Background: the body of a slim screwdriving spindle that rides on a moving axis. It encloses gearbox, motor and encoder, and carries the cable socket's cap. Measure from the front end, z = 0.

- The front flange and rear cap seat 130 mm apart. Each has a round pilot, 32.57 mm across and 3 long.
- Screws enter both ends at (±13.6, ±13.6) mm and reach 6.5 mm in: M3 in front, M2.5 behind.
- A 2 mm pin at (15.7, 9.5) stands 2 mm out of each neighbour and keeps the sides flush.
- Inside, without touching: a 31 mm gearbox to z = 35, then parts up to 30.6 mm across to z = 109.
- Outside: at most 40 mm wide, because spindles stand side by side.
- Loads: the cable's drag and handling. Indoors, hard daily use.
- Low mass; 1,500 a year.

The section hardly changes along the length, so I extrude it in 6063 and machine only the ends. The year's need is about 200 m, enough to justify a die.

A 36 mm square with 5 mm corner radii puts metal where the screws are. An M3 thread at 13.6 mm keeps 1.4 mm to the pilot bore, while the flats are only 2.2 mm thick over the 31.6 mm bore.

An extruded bore may wander by 0.3 mm. The 30.6 mm parts have 0.5 mm of room each side, so 0.2 mm remains. The pilots need better, so both ends are bored to 32.6 mm. At the front I carry that bore 36 mm deep, past the gearbox, which then has 0.8 mm all round.

The threads are 9 mm deep for 6.5 mm of screw. The pin holes are 2.1 mm, so the pins set the angle and the pilots set the centre. Anodising protects the outside.

The model, in build123d:

```python
"""Tube."""

import math
from build123d import *

LEAD = 0.3  # lead-in chamfer
SEAM = 0.2
PITCH = {2: 0.4, 2.5: 0.45, 3: 0.5}
DOWEL_OUT = 2
DOWEL_CLEAR = 2.1
BODY, BODY_R = 36, 5
TUBE_L = 130
TUBE_BORE = 31.6  # as extruded, within 0.3 of the middle
PILOT = 32.6
FRONT_BORED, REAR_BORED = 36, 3.5  # the front is bored past the gearbox
CORNER = 13.6  # screws in the tube's corners
CORNERS = [(x * CORNER, y * CORNER) for x, y in ((1, 1), (-1, 1), (-1, -1), (1, -1))]
KEY_AT = (15.7, 9.5)  # dowel that keeps the flats flush
TUBE_THREAD, TUBE_DRILLED = 9, 12


def steps(*rows):
    """Half section of a round piece, to revolve about z: a (diameter, from, to) for each step."""
    with BuildSketch(Plane.XZ) as section:
        for d, low, high in rows:
            with Locations((0, low)):
                Rectangle(d / 2, high - low, align=Align.MIN)
    return section.sketch


def rims(piece, *rows):
    """The round edges about z that have these (diameter, height)."""
    rounds = [e for e in piece.edges().filter_by(GeomType.CIRCLE) if math.hypot(e.arc_center.X, e.arc_center.Y) < 1e-4]
    return [e for e in rounds for d, z in rows if abs(2 * e.radius - d) < 1e-4 and abs(e.arc_center.Z - z) < 1e-4]


def outer_edges(piece, z):
    """The outline of the largest level face at this height."""
    return piece.faces().filter_by(Plane.XY).filter_by_position(Axis.Z, z - 1e-4, z + 1e-4).sort_by(SortBy.AREA)[-1].outer_wire().edges()


def blind_hole(d, depth, drill=None):
    """Solid of a hole that goes down from z = 0 and ends in the drill's point; drill: a tap's core size and depth."""
    core, deep = drill or (d, depth)
    with BuildSketch(Plane.XZ) as section:
        Polygon((0, 0), (0, -deep - 0.3 * core), (core / 2, -deep), (core / 2, 0), align=None)
        Rectangle(d / 2, depth, align=(Align.MIN, Align.MAX))
    with BuildPart() as hole:
        revolve(section.sketch, Axis.Z)
    return hole.part


def tapped_hole(d, thread, drilled):
    return blind_hole(d, thread, (d - PITCH[d], drilled))


def body_outline():
    with BuildSketch() as outline:
        RectangleRounded(BODY, BODY, BODY_R)
    return outline.sketch


with BuildPart() as tube:
    extrude(body_outline(), TUBE_L)
    chamfer(outer_edges(tube, 0) + outer_edges(tube, TUBE_L), SEAM)
    revolve(steps((TUBE_BORE, 0, TUBE_L), (PILOT, 0, FRONT_BORED), (PILOT, TUBE_L - REAR_BORED, TUBE_L)), Axis.Z, mode=Mode.SUBTRACT)
    chamfer(rims(tube, (PILOT, 0), (PILOT, TUBE_L)), LEAD)
    for screw, z, turn in ((3, 0, 180), (2.5, TUBE_L, 0)):
        with Locations(*[Location((x, y, z), (turn, 0, 0)) for x, y in CORNERS]):
            add(tapped_hole(screw, TUBE_THREAD, TUBE_DRILLED), mode=Mode.SUBTRACT)
        with Locations(Location((*KEY_AT, z), (turn, 0, 0))):
            add(blind_hole(DOWEL_CLEAR, DOWEL_OUT + 1), mode=Mode.SUBTRACT)

result = tube.part
```
